A tube pump's rotor runs between two side plates; this is the right one, 150 a year. From the rotor's axis at its inner face (x rear, y up, z outward), a 608 bearing sits flush inside, a NEMA 23 motor with 21 mm of shaft comes from inside at y −107, with 4 mm of belt travel, for a belt at z 22, cross pieces meet it with M3 threads at x ±34.5, y 1 and −7, and x ±25, y −38, and its foot stands in an 8.2 mm groove at y −140.5 over 4.5 mm holes at x ±37. The pressing bed passes above at y 20 from x −20 to 22, hooks a 4 mm pin in at x 34, y 27, and is latched on a 4 mm shoulder screw at x −34, y 22, each pulling up with 34 N.

One 8 mm aluminium plate fits the groove and holds bearing, motor and bed in fixed relation. It is milled from the inner face, where the bearing's seat is bored 7 mm deep against a 1 mm lip.

The motor's shaft is too short for a belt at z 22, so its flange sinks into a 3 mm pocket, and the shaft reaches z 24. Slots for pilot and screws are cut for the 4 mm of travel, 3 mm up and 1 mm down. The pocket's upper edge lies at y −75.7, 3.5 mm above the flange: an edge 1 mm lower would stop the flange after 2.5 mm up, and leave 3.5 mm of travel in all.

The hook is a 4.2 mm slot that rises at 30° to the rear and is open at the front: the bed's upward pull drives the pin into its closed end. Between hook and latch the top edge drops to y 19.2, 0.8 mm under the bed.

Six countersunk M3 holes and a recess for the shoulder screw's head keep these heads below the outside face. The foot has two M4 threads.

The part in CadQuery (millimetres):

```python
"""Right cheek."""

import math
import cadquery as cq

BASE_Z = 17
SEAT_DEPTH = 1.5
SMALL_BEARING = (8, 22, 7, 12.5)
HTD3 = dict(name="HTD 3M", pitch=3, width=9, back=0.8, land=0.38, tooth=1.15, pulley=19.7)  # carries 81 N
PUMP_BELT = (16, 40, 100, HTD3)
NEMA23 = dict(side=56.4, length=56, pitch=47.14, pilot=38.1, boss=1.6, shaft=6.35, reach=21, front=5, rear=14)
BELT_SLOT = 4  # travel of a motor in its slots
PUMP_Z, CHEEK_T, CHEEK_L, CHEEK_TOP = 156, 8, 86, 19.2
COMB_Y = 34.5
COMB_SCREW_ZS = (-7, 1)
PLATEN_T = 14
PLATEN_PIVOT_Y = 34
PLATEN_Z = 20
HOOK_W = 4.2
HOOK_L = 9
HOOK_ANGLE = 30
LATCH_Y = -34
LATCH_Z = 22
LATCH_HUB = 7
LATCH_PLAY = 0.2
LATCH_PIVOT = (4, 5)
MOTOR_POCKET = 3
TRAY_Z0 = -46
TRAY_H = 16
TRAY_SCREW_Y = 25
COARSE = {2.5: 0.45, 3: 0.5, 4: 0.7, 5: 0.8, 6: 1}
SEAT_PLAY = 0.02
SINK = {3: 6.8, 4: 9.1}  # countersinks for ISO 10642
CLEAR = {3: 3.4, 4: 4.5, 5: 5.5, 6: 6.6}
SHOULDER_HEAD = 7  # head diameter


def pitch_radius(teeth, form):
    return teeth * form["pitch"] / (2 * math.pi)


def belt_span(small, large, teeth, form):
    """The distance between the pulleys of an endless belt."""
    step, span = pitch_radius(large, form) - pitch_radius(small, form), teeth * form["pitch"] / 2
    for _ in range(20):
        slant = math.asin(step / span)
        span = ((teeth - (small + large) / 2) * form["pitch"] / 2 - step * slant) / math.cos(slant)
    return span


PUMP_MOTOR_Z = -belt_span(*PUMP_BELT)  # below the rotor
PLATEN_PIVOT_Z = PLATEN_Z + PLATEN_T / 2


def tapped(d, depth):
    """The room of a tapped hole that goes up along y from the origin."""
    core, run_out = d - COARSE[d], depth + 2.5 * COARSE[d]
    return (
        cq.Workplane("XY")
        .polyline([(0, 0), (d / 2, 0), (d / 2, depth), (core / 2, depth), (core / 2, run_out), (0, run_out + 0.3 * core)])
        .close()
        .revolve(360, (0, 0), (0, 1))
    )


CHEEK_SCREWS = [(side * x, y) for side in (-1, 1) for x, y in [(COMB_Y, z) for z in COMB_SCREW_ZS] + [(TRAY_SCREW_Y, TRAY_Z0 + TRAY_H / 2)]]

# z runs outward from the inner face, y up
low, ear, lug, lug_top = BASE_Z - SEAT_DEPTH - PUMP_Z, PLATEN_PIVOT_Y - PLATEN_T / 2, LATCH_Y + LATCH_HUB, LATCH_Z + LATCH_HUB
head, sink, bore = SHOULDER_HEAD + 0.5, CHEEK_T + LATCH_PLAY - LATCH_PIVOT[1], LATCH_PIVOT[0] + 0.1
corners = [(-CHEEK_L / 2, low), (CHEEK_L / 2, low), (CHEEK_L / 2, PLATEN_Z + PLATEN_T), (ear, PLATEN_Z + PLATEN_T), (ear, CHEEK_TOP), (lug, CHEEK_TOP), (lug, lug_top), (-CHEEK_L / 2, lug_top)]

cheek = (
    cq.Workplane("XY")
    .polyline(corners)
    .close()
    .extrude(CHEEK_T)
    .edges("|Z")
    .filter(lambda e: e.Center().y > CHEEK_TOP + 1)
    .fillet(PLATEN_T / 2 - 0.5)
    .edges("|Z")
    .filter(lambda e: abs(e.Center().y - CHEEK_TOP) < 0.1)
    .fillet(2.5)
)

# the tubes push the platen's pin up into its end
hook = (
    cq.Workplane("XY", origin=(PLATEN_PIVOT_Y, PLATEN_PIVOT_Z, 0))
    .transformed(rotate=(0, 0, HOOK_ANGLE))
    .center(-HOOK_L / 2, 0)
    .slot2D(HOOK_L + HOOK_W, HOOK_W)
    .extrude(CHEEK_T)
)
cheek = cheek.cut(hook)

# bearing seat with a lead-in
seat = (
    cq.Workplane("XY")
    .circle((SMALL_BEARING[1] + SEAT_PLAY) / 2)
    .extrude(SMALL_BEARING[2])
    .union(cq.Workplane("XY").circle(SMALL_BEARING[1] / 2 - 2).extrude(CHEEK_T))
)
cheek = cheek.cut(seat).edges(cq.selectors.NearestToPointSelector((0, 0, 0))).chamfer(0.5)

cheek = (
    cheek.faces(">Z")
    .workplane(origin=(0, 0, 0))
    .pushPoints(CHEEK_SCREWS)
    .cskHole(CLEAR[3], SINK[3], 90)
    .faces(">Z")
    .workplane(origin=(0, 0, 0))
    .pushPoints([(LATCH_Y, LATCH_Z)])
    .cboreHole(bore, head, sink)
)

for x in (-1, 1):
    cheek = cheek.cut(tapped(4, 12).translate((x * (CHEEK_L / 2 - 6), low, CHEEK_T / 2)))

# NEMA 23 flange, in slots, with 3.5 mm of room above it
pocket = (
    cq.Workplane("XY")
    .center(0, PUMP_MOTOR_Z - 7)
    .rect(NEMA23["side"] + 1, NEMA23["side"] + 16 + BELT_SLOT + 1)
    .extrude(MOTOR_POCKET)
    .edges("|Z")
    .fillet(4)
)
slots = (
    cq.Workplane("XY")
    .center(0, PUMP_MOTOR_Z + BELT_SLOT / 2 - 1)
    .slot2D(BELT_SLOT + NEMA23["pilot"] + 0.3, NEMA23["pilot"] + 0.3, 90)
    .rarray(NEMA23["pitch"], NEMA23["pitch"], 2, 2)
    .slot2D(BELT_SLOT + CLEAR[4], CLEAR[4], 90)
    .extrude(CHEEK_T)
)

result = cheek.cut(pocket).cut(slots)
```
